Each battery bay of a small boat is closed by a hinged lid that keeps out rain and spray (IP65). It opens 90 degrees by hand.

Datum: the middle of the hinge pin's axis, x along it, y away from it, z up.
- Deck at z = -6.5. On it stands a frame of 15 mm wide tube, its top at z = 18.5, its outside 828 mm long, from y = 15.5 to 165.5.
- A glued 20 mm wide seal is squeezed to 7 mm on the frame, and pushes with 60 N a metre, 114 N in all.
- Two hinges bear on a face at y = 6.5, with M5 screws at x = ±245 and ±275, z = 15.
- Two latches, M16 with 14 mm flats and a 22 mm nut, have cams that reach 26 mm and hook under the frame's far inner edge.
- Room: x within ±430, y up to 185.
- 400 a year.

The lid is a shallow pan, laser cut and folded from 1.5 mm 5052 and then powder coated. A flat sheet would bow between the latches under the seal's 114 N. Skirts 26 mm deep on all four sides stiffen it, shed spray past the frame, and give the hinges an upright face.

The pan is 838 x 170 mm outside. Its underside lies at z = 25.5, which squeezes the seal to 7 mm. The skirts end 7.5 mm above the deck, so water runs off beneath them.

The hinge skirt has four 6.4 mm holes for pressed-in M5 nuts. The latch holes are 16.3 mm with flats 14.3 mm apart, so a latch cannot turn in the sheet. They lie 44 mm from the free edge, at x = ±230. There the cam hooks 8 mm under the frame, while the latch's nut still clears the seal by almost 3 mm.

CAD program (FreeCAD, mm):

```python
"""Hatch. The origin is the middle of its hinged edge, at deck level: y = 6.5, z = -6.5 from the hinge pin's axis. The axes run the same way."""

import FreeCAD as App
import Part
from FreeCAD import Vector

SEAM = 0.3  # gap where two flanges of one sheet meet
LID_T, LID_DEEP = 1.5, 26
COAMING = (15, 25, 2)  # wide, high, wall
SEAL_GAP = 7
LID_RISE = COAMING[1] + SEAL_GAP + LID_T
HATCH = (838, 170)
HATCH_HINGES, HATCH_LATCHES = (-260, 260), (-230, 230)
LATCH_IN = 44
LATCH_D = 16
LATCH_FLATS = 14
HINGE_K = 13  # barrel diameter
HINGE_PX = 30  # screw pitch across the pin
HINGE_PY = 30  # screw pitch along the pin
CLINCH = {4: (5.4, 7.9, 2), 5: (6.4, 8.7, 2), 6: (8.7, 11, 4)}  # shank, body, body height
UP = Vector(0, 0, 1)
FORE = Vector(0, -1, 0)

top = LID_RISE - LID_T
bend = 2 * LID_T  # outer radius; the inner radius is one thickness


def flange(length, origin, turn):
    """A skirt and its bend, kept clear of its neighbours at both ends."""
    wide = length - 2 * LID_T - 2 * SEAM
    low = LID_RISE - LID_DEEP
    skirt = Part.makeBox(wide, LID_T, LID_RISE - bend - low, Vector(-wide / 2, 0, low))

    x = length / 2 - bend - LID_T / 2
    section = Part.Face(Part.makePolygon([
        Vector(-x, bend, top),
        Vector(x, bend, top),
        Vector(x, bend, LID_RISE),
        Vector(-x, bend, LID_RISE),
        Vector(-x, bend, top),
    ]))
    curve = section.revolve(Vector(0, bend, LID_RISE - bend), Vector(1, 0, 0), 90)

    place = App.Placement(origin, App.Rotation(UP, turn))
    return [shape.transformed(place.toMatrix()) for shape in (skirt, curve)]


def hinge_holes(stations):
    return [x + k * HINGE_PY / 2 for x in stations for k in (-1, 1)]


length, width = HATCH

panel = Part.makeBox(length - 2 * bend, width - 2 * bend, LID_T, Vector(-length / 2 + bend, bend, top))
flanges = (
    flange(length, Vector(0, 0, 0), 0)
    + flange(width, Vector(length / 2, width / 2, 0), 90)
    + flange(length, Vector(0, width, 0), 180)
    + flange(width, Vector(-length / 2, width / 2, 0), 270)
)
lid = panel.multiFuse(flanges).removeSplitter()

cutters = []
for x in hinge_holes(HATCH_HINGES):
    nut = Vector(x, 2 * LID_T, HINGE_K / 2 + HINGE_PX / 2)
    cutters.append(Part.makeCylinder(CLINCH[5][0] / 2, 3 * LID_T, nut, FORE))

for x in HATCH_LATCHES:
    y = width - LATCH_IN
    radius = LATCH_D / 2 + 0.15
    flats = LATCH_FLATS + 0.3
    barrel = Part.makeCylinder(radius, 3 * LID_T, Vector(x, y, top - LID_T))
    between = Part.makeBox(flats, 4 * radius, 5 * LID_T, Vector(x - flats / 2, y - 2 * radius, top - 2 * LID_T))
    cutters.append(barrel.common(between))

result = lid.cut(cutters)
Part.show(result)
```
